- Gives an oil-filled steel tank a threaded port. One sits in the tank's side for a drain valve, the other in its cover for a relief valve.
- Datum: the outer face of the plate, on the axis of its hole.
- Plates: the side is 4 mm thick and the cover 10 mm. Both have a 44.4 mm hole.
- Valves: each has a G1 parallel thread that ends 16 mm from its shoulder.
- Seal: a flat rubber ring, 33.5 x 46 mm and 2 mm thick, squeezed to 1.6 mm between the valve's shoulder and this part.
- Oil pressure: up to 0.32 bar at the side and 0.2 bar at the cover.
- Mineral oil inside, weather outside.
- One design must serve both places: 1000 a year.

The 4 mm side is too thin for a G1 thread, and a weld bead beside a rubber seal would spoil its seat. A turned socket with a collar settles both. S235 welds to tank and cover alike.

The collar is 52 mm across and 5 mm high. It overlaps the hole by 3.8 mm all round, which sets the depth, and it lifts the seal's face above the weld at its foot. The face is wider than the 46 mm seal.

The neck is 44 mm, so it centres itself in the hole with 0.2 mm a side. At 13 mm long it passes through even the 10 mm cover, with 3 mm to spare.

Collar and neck give 18 mm of thread. A valve enters 16 - 1.6 = 14.4 mm, so it always comes down on its seal and never runs out of thread.

Seal face and thread are cut in one chucking, which keeps them square to each other. The thread and the face under the seal stay unpainted: they are masked out to 46 mm. The 2.5 mm of flat face outside the seal is painted with the tank or cover, since bare S235 would rust there in the weather, and the rust would creep in under the seal.

The model, in build123d:

```python
"""Port socket."""

from build123d import *

G1 = 33.25
EDGE = 0.5  # chamfer on turned edges and at the mouths of threads
SOCKET_D, SOCKET_H, SOCKET_NECK_D, SOCKET_NECK_L = 52, 5, 44, 13
ABOVE = (Align.CENTER, Align.CENTER, Align.MIN)
BELOW = (Align.CENTER, Align.CENTER, Align.MAX)


def rims(shape, *heights):
    """The round edges about the Z axis at those heights, the smallest first."""
    circles = shape.edges().filter_by(GeomType.CIRCLE)
    return circles.filter_by(lambda edge: any((edge.arc_center - Vector(0, 0, z)).length < 0.01 for z in heights)).sort_by(SortBy.RADIUS)


with BuildPart() as socket:
    Cylinder(SOCKET_D / 2, SOCKET_H, align=ABOVE)
    Cylinder(SOCKET_NECK_D / 2, SOCKET_NECK_L, align=BELOW)
    Hole(G1 / 2)
    chamfer(rims(socket, SOCKET_H, -SOCKET_NECK_L), EDGE)

result = socket.part
```
